Between the upper and lower doors of a delivery robot, the edge of a steel cargo plate shows. A black trim is to hide it. Datum: floor, midway between the drive wheels; x forward, z up.

- Plate: z 586 to 589, front edge at x 243, sides at y ±220.
- Body outline here: a power-four superellipse from x -257 to 256, half width 233. The trim covers it from x 105 forward.
- Lower doors end at z 563, upper doors begin at z 591.
- The plate can sag 2 mm under cargo, and takes the trim with it; the lower doors must stay free.
- A ceiling trim below has its rim at z 566.7, 6 mm inside the outline. It is screwed to the same plate and sinks with it.
- M4 nuts in the plate at (234, 0) and (135, ±207), screwed from below.
- No load but a passing hand; 2,000 a year.

Sag sets the height. I put the underside at z 567, so 4 mm lies over the lower doors and 2 mm is left when the plate is fully loaded. The top is flush with the plate at 589, 2 mm under the upper doors.

The section is an L: an upright face and a floor that runs 36 mm inward, over the ceiling trim's rim, so no gap shows from below. ABS moulded in black needs no paint where doors and hands pass. The wall is 3 mm; round the front corners the upright grows to 3.7 mm and the floor's run to 43 mm. The face leans 1.5° for release and ends 0.5 mm proud of the body at the top.

The plate is 16 mm above the floor of the L, so three cups reach up to it. Their 2.5 mm ends bear on the plate, and the M4 heads sit deep inside, out of sight. Roots have a 1.5 mm radius.

CAD program (build123d, mm):

```python
"""Band."""

import math
from bisect import bisect
from build123d import *

WALL = 3
THIN_WALL = 2.5
DRAFT = 1
ROOT_R, SMALL_ROOT_R = 1.5, 0.75  # inside corners of the mouldings: between walls; at ribs and round the screws' seats
FAR = 1400  # reach of trimming solids
HULL = [  # z, rear, front, half width
    (0, -278, 257, 233), (220, -278, 257, 233), (575, -258, 256, 233), (760, -245, 251, 232), (830, -240, 245, 229),
    (885, -236, 236, 222), (941, -234, 222, 209), (1010, -232, 200, 194), (1200, -230, 160, 170)]
SEAM_X = 105
BAND_Z = 567
BAND_TOP = 589
BAND_RING = 36
PLATE_T = 3
MIDDLE_Z = BAND_TOP - PLATE_T
BAND_SCREWS = [(234, 0), (135, 207), (135, -207)]
UP = Vector(0, 0, 1)
DOWN = Vector(0, 0, -1)


def sin(degrees):
    return math.sin(math.radians(degrees))


def cos(degrees):
    return math.cos(math.radians(degrees))


def tan(degrees):
    return math.tan(math.radians(degrees))


def between(rows, at):
    """The sizes at any station of a table, on fair curves through its rows."""
    k = min(max(bisect([r[0] for r in rows], at) - 1, 0), len(rows) - 2)
    before, a, b, after = rows[max(k - 1, 0)], rows[k], rows[k + 1], rows[min(k + 2, len(rows) - 1)]
    step = b[0] - a[0]
    t = (at - a[0]) / step
    return [a[i] + (b[i] - a[i]) * t * t * (3 - 2 * t)
            + step * t * (1 - t) * ((1 - t) * (b[i] - before[i]) / (b[0] - before[0]) - t * (after[i] - a[i]) / (after[0] - a[0]))
            for i in range(1, len(a))]


def oval_point(turn, rear, front, half, inset=0):
    """A point of the robot's plan, a superellipse of power four."""
    r = (cos(turn) ** 4 + sin(turn) ** 4) ** -0.25
    return Vector((front + rear) / 2 + ((front - rear) / 2 - inset) * r * cos(turn), (half - inset) * r * sin(turn))


def ring(point, count=40):
    return Wire([Edge.make_spline([point(180 + 360 * k / count) for k in range(count)], periodic=True, parameters=list(range(count + 1)))])


def plan(z, inset=0, of=None):
    """The hull's outline at height z, or that of the height 'of' laid at z."""
    return ring(lambda turn: oval_point(turn, *between(HULL, z if of is None else of), inset) + UP * z)


def tray_form(closed, rim, gap, inset=0, of=BAND_TOP, radius=0, lean=0):
    """A drafted tray that follows the hull at a gap, from its closed face to its rim. radius: round the closed face. lean: more draft, about the wall's middle."""
    way, depth = math.copysign(1, rim - closed), abs(rim - closed)
    more = depth / 2 * tan(lean)
    form = Solid.make_loft([plan(closed + way * inset, gap + inset + depth * tan(1.5 * DRAFT) + more, of), plan(rim + way * inset, gap + inset - more, of)], ruled=True)
    return form.fillet(radius, form.faces().sort_by(Axis.Z)[0 if way > 0 else -1].edges()) if radius else form


def band_form(inset=0, **more):
    return tray_form(BAND_Z, BAND_TOP, -0.5, inset, **more)


def slab(x=(-FAR, FAR), y=(-FAR, FAR), z=(-FAR, FAR)):
    return Solid.make_box(x[1] - x[0], y[1] - y[0], z[1] - z[0], Plane((x[0], y[0], z[0])))


def rod(at, way, d, length, draft=0):
    plane = Plane(at, z_dir=way)
    return Solid.make_cone(d / 2, d / 2 + length * tan(draft), length, plane) if draft else Solid.make_cylinder(d / 2, length, plane)


def well_form(at, way, depth, screw, inset=0):
    form = rod(Vector(at) + way * inset, way, 2 * (screw + SMALL_ROOT_R + THIN_WALL - inset), depth + 2 * inset, DRAFT)
    return form.fillet(SMALL_ROOT_R, form.faces().sort_by(Axis(at, way))[0].edges()) if inset else form


def wells(seats, way, depth, screw, trim=None, blend=None):
    """Sunk screw seats: cups that reach from the wall, 'depth' away, to what the piece is screwed to. blend: the open part, if their roots are rounded."""
    cups = [well_form(at, way, depth - 1, screw) for at in seats]
    add([trim(cup) for cup in cups] if trim else cups)
    if blend:
        fillet(blend.edges(Select.NEW), ROOT_R)
    add([well_form(at, way, depth, screw, THIN_WALL) for at in seats], mode=Mode.SUBTRACT)
    add([rod(at, way, screw + 1, THIN_WALL) for at in seats], mode=Mode.SUBTRACT)


with BuildPart() as band:
    add(band_form() & slab(x=(SEAM_X, FAR)))
    add(band_form(WALL, radius=ROOT_R), mode=Mode.SUBTRACT)
    extrude(Face(plan(BAND_Z, BAND_RING)), WALL, UP, mode=Mode.SUBTRACT)
    wells([(x, y, MIDDLE_Z) for x, y in BAND_SCREWS], DOWN, MIDDLE_Z - BAND_Z, 4, blend=band)

result = band.part
```
